Closes the rear of a servo motor and carries bearing, sensors and cap. Datum: its face on the housing, rearwards; r is radius.
- Housing: 76 mm bore, 86 mm square, corner notches for bolts on a 69.6 mm square; O-ring 73 x 1.5.
- Bearing 6001 (28 x 8), rear face at 8 mm, must slide; its spring needs 2 mm behind it. Loads 88 N radial, 110 N axial.
- Four M4 tie screws, r 42.5, 61° and every 90°; heads 7 x 4 mm, seated at 5 mm.
- Phase plug 12 x 5.4 mm, one end round and the other with 1 mm bevels, passes through at r 23.4, 180°.
- Sensor board at 25.5 mm: M3 screws, r 17.5, at 0, 90 and 270°; connectors under it, 5.75 mm wide at 114° and 20.75 mm wide at 180°, hang down to 21.25 mm, from r 15 outwards.
- Cap: 59 mm mouth; M3 screws, r 26, 45° and every 90°, in columns that end 0.9 mm inside its rim; 2 mm gasket, squeezed to 1.6.
- Thermistor grommet, 8 mm hole, r 24, 110°; M3 earth screw, r 21, 247°.
- A 24 mm hub spins from 13.5 to 22.5 mm, on a 14 mm neck that starts at 10.5 mm; loose leads, 1.2 mm thick and more, and the signal cable's cores, under 1 mm thick, must not touch it.
- 20,000 yearly.

So many posts, holes and levels on one part suit a die casting in A380. The spigot and bearing seat are turned from the motor's side, then the threads are cut from the other.

The bearing's 28 mm seat is 10 mm deep from the datum, which gives the spring its 2 mm. A 2.5 mm floor behind it takes the spring's push.

On the outside a round deck, 58.5 mm across, stands 2.5 mm above the gasket's face. It centres the cap and gives it a metal stop, so the gasket cannot be crushed. Three 13 mm posts on the deck carry the board. A curved guard, 12 mm high, stands 1.2 mm outside the spinning hub to keep the leads off it. It ends at 24.5 mm, 1 mm under the board. At 8 mm it would end 2 mm short of the hub's top, and a loose lead could slip over it under the board. It stays at 8 mm only for 4.5 mm to either side of 180° and 3.5 mm to either side of 114°, where the connectors come right up to its edge. That leaves gaps of 1.1 mm at most, too narrow for the leads. The board's designer is asked to keep parts off its underside over the raised guard, from r 13 to 15. The signal cable's cores could still slip through, so the harness's designer is asked to end the cable's jacket no more than 10 mm from its connector, which leaves them too short to reach the hub.

The plug's window is cast, with 1 mm of play at its narrow end, and 0.5 mm at the plug's bevelled corners. Tie screw heads sink 1 mm below the surface. The deck stays unpainted, because the earth terminal and the cap make contact there. So does the face on the housing, through which the housing and the front shield are earthed.

The model, in CadQuery:

```python
"""Rear shield."""

from math import cos, radians, sin, tan
import cadquery as cq

FRAME = 86
REAR_T = 10
FLAT_W, NOTCH_R, EDGE_R = 56, 4.5, 0.8
DRAFT, CORE_DRAFT, CAST_R = 1.5, 3, 1
BORE = 76
SPIGOT_D, SPIGOT_L, SPIGOT_BORE = BORE - 0.02, 5, 70.6  # the middle of g6
ORING_GROOVE_D = 73.6
ORING_GROOVE_W = 2
TIE_R = 42.5
TIE_ANGLE = 61
TIE_COUNT = 4
TIE_HOLE, TIE_SINK_D, TIE_SINK = 4.5, 8, 5
LEAD_IN = 0.5
M3, M4, M5 = 3, 4, 5
PITCH = {M3: 0.5, M4: 0.7, M5: 0.8}
REAR_OD = 28
REAR_W = 8
WAVE_ROOM = 2
REAR_FLOOR, REAR_HUB_D, REAR_HUB_END, REAR_THROAT = 7.5, 35, -1.5, 17
RIB_COUNT, RIB_W, RIB_H = 6, 3, 6
RIM_W, POCKET_BORE, POCKET_DEPTH, POCKET_R = 1.6, BORE + 1.6, 6, 0.9
DECK_D, DECK_H = 58.5, 2.5
POST_R, POST_ANGLES, POST_D, POST_H, POST_THREAD = 17.5, (0, 90, 270), 7.2, 13, 7.5
GUARD_R, GUARD_T, GUARD_H, GUARD_ARC = 14.2, 2, 12, 172
GUARD_NOTCHES, GUARD_NOTCH_DEPTH = ((114, 7), (180, 9)), 4  # angle and width, for the connectors under the sensor board
LEAD_HOLE_R = 24
LEAD_HOLE_ANGLE = 110
LEAD_HOLE = 8
EARTH_R = 21
EARTH_ANGLE = 247
COLUMN_R = 26
COLUMN_COUNT = 4
PHASE_R = 23.4
PHASE_W = 12
PHASE_T = 5.4
WINDOW_PLAY = 1


def half_section(*corners):
    """Outline (radius, z) of a round piece."""
    return cq.Workplane("XZ").polyline(corners).close()


def level(z):
    """Workplane at height z."""
    return cq.Workplane("XY", origin=(0, 0, z))


def polar(radius, angle):
    return radius * cos(radians(angle)), radius * sin(radians(angle))


TIE_SPOTS = [polar(TIE_R, TIE_ANGLE + k * 360 / TIE_COUNT) for k in range(TIE_COUNT)]
COLUMN_SPOTS = [polar(COLUMN_R, (k + 0.5) * 360 / COLUMN_COUNT) for k in range(COLUMN_COUNT)]
POST_SPOTS = [polar(POST_R, angle) for angle in POST_ANGLES]
EARTH_SPOT = polar(EARTH_R, EARTH_ANGLE)
LEAD_SPOT = polar(LEAD_HOLE_R, LEAD_HOLE_ANGLE)


def notched_square():
    """The frame's outline, with a notch at each corner for the mounting bolts."""
    return (
        cq.Sketch()
        .rect(FRAME, FLAT_W)
        .rect(FLAT_W, FRAME)
        .clean()
        .vertices("not(<X or >X or <Y or >Y)")
        .fillet(NOTCH_R)
        .reset()
        .vertices("<X or >X or <Y or >Y")
        .fillet(EDGE_R)
        .reset()
    )


def spigot_section(face, way):
    """A spigot with its O-ring groove, standing on z = face and pointing along way."""
    r, groove, land = SPIGOT_D / 2, ORING_GROOVE_D / 2, (SPIGOT_L - ORING_GROOVE_W) / 2
    steps = [(0, 0), (r, 0), (r, land), (groove, land), (groove, SPIGOT_L - land), (r, SPIGOT_L - land),
             (r, SPIGOT_L - LEAD_IN), (r - LEAD_IN, SPIGOT_L), (0, SPIGOT_L)]
    return half_section(*[(radius, face + way * z) for radius, z in steps])


def shield_room(depth, hub_d, hub_h):
    """The cored room of a shield, from its floor at z = 0 up: round the bearing hub and between the ribs."""
    slope = tan(radians(CORE_DRAFT))
    floor_r = SPIGOT_BORE / 2 - depth * slope
    side = [(RIB_W, -1), (RIB_W, -0.1), (RIB_W / 2, -0.1), (RIB_W / 2 - RIB_H * slope, RIB_H)]
    rib = (
        cq.Workplane("YZ", origin=(hub_d / 2 - 2, 0, 0))
        .polyline(side + [(-y, z) for y, z in reversed(side)])
        .close()
        .extrude((SPIGOT_D - hub_d) / 2)
        .edges("|X")
        .filter(lambda e: abs(e.Center().y) < RIB_W - 0.1)
        .fillet(CAST_R)
    )
    room = (
        half_section((hub_d / 2, 0), (floor_r, 0), (SPIGOT_BORE / 2, depth), (SPIGOT_BORE / 2, depth + hub_h),
                     (0, depth + hub_h), (0, hub_h), (hub_d / 2 - hub_h * slope, hub_h))
        .revolve(360, (0, 0, 0), (0, 1, 0))
        .faces("<Z")
        .edges()
        .fillet(2 * CAST_R)
    )
    for k in range(RIB_COUNT):
        room = room.cut(rib.rotate((0, 0, 0), (0, 0, 1), (k + 0.5) * 360 / RIB_COUNT))
    return room


def drafted(outline, height, angle):
    """A prism on an outline at z = 0 that narrows as it leaves it, and is rounded at its end."""
    return outline.extrude(height, taper=angle).faces(">Z").edges().fillet(LEAD_IN)


def rim_pocket(depth, boss_w, width):
    """Pocket that cores out one side of a shield's rim under the end of the housing, beside a tie screw's boss"""
    length = FRAME / 2 - RIM_W
    side = (
        cq.Sketch()
        .push([(0, length / 2)])
        .rect(width, length)
        .reset()
        .circle(POCKET_BORE / 2, mode="s")
        .push([TIE_SPOTS[0]])
        .rect(boss_w, FRAME, mode="s")
        .reset()
        .vertices()
        .fillet(POCKET_R)
        .reset()
    )
    return drafted(cq.Workplane("XY").placeSketch(side), depth, CORE_DRAFT)


def guard_notches():
    """Notches from the guard's top at z = 0 down, where the sensor board's connectors come up to its edge"""
    return [
        drafted(cq.Workplane("XY").rect(3 * GUARD_T, width), GUARD_NOTCH_DEPTH, DRAFT)
        .rotate((0, 0, 0), (1, 0, 0), 180)
        .rotate((0, 0, 0), (0, 0, 1), angle)
        .translate((*polar(GUARD_R, angle), 0))
        for angle, width in GUARD_NOTCHES
    ]


deck, seat, pocket = REAR_T + DECK_H, REAR_OD / 2, REAR_W + WAVE_ROOM

shield = (
    cq.Workplane("XY")
    .placeSketch(notched_square())
    .extrude(REAR_T, taper=DRAFT)
    .faces(">Z")
    .edges()
    .fillet(LEAD_IN)
)
# centres the cap and limits the gasket's squeeze
shield = (
    shield.union(level(REAR_T).circle(DECK_D / 2).extrude(DECK_H, taper=CORE_DRAFT))
    .edges(cq.selectors.NearestToPointSelector((0, 0, REAR_T)))
    .fillet(LEAD_IN)
)
posts = level(deck).pushPoints(POST_SPOTS).circle(POST_D / 2).extrude(POST_H, taper=DRAFT)

# A guard between two posts keeps leads off the sensor hub, and stops the earth terminal as its screw is tightened
start, end = 180 - GUARD_ARC / 2, 180 + GUARD_ARC / 2
inner, outer = GUARD_R - GUARD_T / 2, GUARD_R + GUARD_T / 2
(start_x, start_y), (end_x, end_y) = polar(GUARD_R, start), polar(GUARD_R, end)
start_dx, start_dy = polar(GUARD_T / 2, start - 90)
end_dx, end_dy = polar(GUARD_T / 2, end + 90)
guard = (
    level(deck)
    .moveTo(*polar(outer, start))
    .threePointArc((-outer, 0), polar(outer, end))
    .threePointArc((end_x + end_dx, end_y + end_dy), polar(inner, end))
    .threePointArc((-inner, 0), polar(inner, start))
    .threePointArc((start_x + start_dx, start_y + start_dy), polar(outer, start))
    .close()
    .extrude(GUARD_H, taper=DRAFT)
)
shield = (
    shield.union(posts)
    .union(guard)
    .edges()
    .filter(lambda e: abs(e.Center().z - deck) < 1e-4 and e.Length() < DECK_D)
    .fillet(EDGE_R)
)
for notch in guard_notches():
    shield = shield.cut(notch.translate((0, 0, deck + GUARD_H)))

rim = rim_pocket(POCKET_DEPTH, TIE_SINK_D + 4, FLAT_W - 2 * RIM_W)
for k in range(TIE_COUNT):
    shield = shield.cut(rim.rotate((0, 0, 0), (0, 0, 1), k * 360 / TIE_COUNT))

shield = shield.union(spigot_section(0, -1).revolve(360, (0, 0, 0), (0, 1, 0)))
shield = shield.cut(
    shield_room(REAR_FLOOR + SPIGOT_L, REAR_HUB_D, REAR_FLOOR - REAR_HUB_END)
    .rotate((0, 0, 0), (1, 0, 0), 180)
    .translate((0, 0, REAR_FLOOR))
)

# Seat for the floating bearing and its wave spring
shield = shield.cut(
    half_section((0, REAR_HUB_END), (seat + LEAD_IN, REAR_HUB_END), (seat, REAR_HUB_END + LEAD_IN), (seat, pocket),
                 (REAR_THROAT / 2, pocket), (REAR_THROAT / 2, deck), (0, deck))
    .revolve(360, (0, 0, 0), (0, 1, 0))
)

shield = (
    shield.copyWorkplane(level(REAR_T))
    .pushPoints(TIE_SPOTS)
    .cboreHole(TIE_HOLE, TIE_SINK_D, TIE_SINK)
    .copyWorkplane(level(deck))
    .pushPoints(COLUMN_SPOTS + [EARTH_SPOT])
    .hole(M3)
    .copyWorkplane(level(deck + POST_H))
    .pushPoints(POST_SPOTS)
    .cboreHole(M3 - PITCH[M3], M3, POST_THREAD, POST_THREAD + 3 * PITCH[M3])
    .copyWorkplane(level(deck))
    .pushPoints([LEAD_SPOT])
    .hole(LEAD_HOLE)
)

# cast window for the phase plug
play = 2 * (WINDOW_PLAY + (deck - REAR_FLOOR) * tan(radians(CORE_DRAFT)))
window = (
    level(REAR_FLOOR)
    .center(-PHASE_R, 0)
    .slot2D(PHASE_W + play, PHASE_T + play, 90)
    .extrude(deck - REAR_FLOOR, taper=CORE_DRAFT)
)
shield = shield.cut(window)

result = shield
```
